Behind each magnet of a vacuum concentrator's coupling sits a plug; in the half of the coupling that runs in vacuum, it has to keep water and ethanol vapour away from magnet and glue for good, at up to 65 °C. The pocket is a plain 15.1 mm bore in an aluminium 6061-T6 disc, with 3 mm of depth left above the magnet and only 2 mm of metal between bore and rim, and the plug must not stand proud of the disc's back. The magnet is drawn away from the plug, so the only push on it comes from air shut in behind it: 0.101 x 179 = 18 N under vacuum for air at 1 bar, and more in proportion as pressing the plug in squeezes that air; with eight in each instrument, 3,200 are needed a year.

With about 52 N to hold, the plug mainly has to close the bore tightly and stay tight. It is a solid disc 15.14 mm in diameter, pressed into the 15.1 mm pocket without a separate seal.

The 0.04 mm of interference is 0.04 / 15.1 = 0.26% of the diameter. Even if the thin wall round the pocket took all of it, that is below the 0.4% at which 6061-T6 yields (276 / 69,000). The plug is of the same alloy as the disc, so the two grow alike when warm and the fit does not slacken.

It is 2 mm thick and pressed flush with the disc's back. It closes the bore 0.5 mm in; at 3 mm, as deep as the room above the magnet, it would squeeze the 2.5 mm of air ahead of it to almost nothing, which can push it back out, and any glue on the magnet's back would hold it proud. The 1 mm left behind it keeps the air at 2.5 x 0.101 = 0.25 MPa, or 0.29 MPa at 65 °C, which pushes with 0.29 x 179 = 52 N under vacuum. Even with a wall of only 2 mm all round, the fit presses with about 34 MPa on 71 mm², and at a friction of 0.1 that holds 240 N. The leading end tapers to 14.54 mm over 0.5 mm, so it enters by hand and starts square, and 1.5 mm of full diameter remain to seal. Such a plain round part is turned and parted off from bar in one chucking.

The model, in build123d:

```python
"""Magnet plug. Pressed in behind a magnet, it shuts the vapour out."""

from build123d import *

PLUG_D = 15.14
PLUG_H = 2  # the room above the magnet is 3 deep; the last 1 is left to shut-in air and glue


def turned(*outline, radii=()):
    """A body of revolution from (r, z) corners; radii are (corner's number, radius)."""
    with BuildPart() as body:
        with BuildSketch(Plane.XZ) as section:
            Polygon(*outline, align=None)
            for k, radius in radii:
                fillet(section.vertices().sort_by_distance((*outline[k], 0))[0], radius)
        revolve(axis=Axis.Z)
    return body.part


PLUG_SECTION = [(PLUG_D / 2 - 0.3, 0), (PLUG_D / 2, 0.5)]

result = turned((0, 0), *PLUG_SECTION, (PLUG_D / 2, PLUG_H), (0, PLUG_H))
```
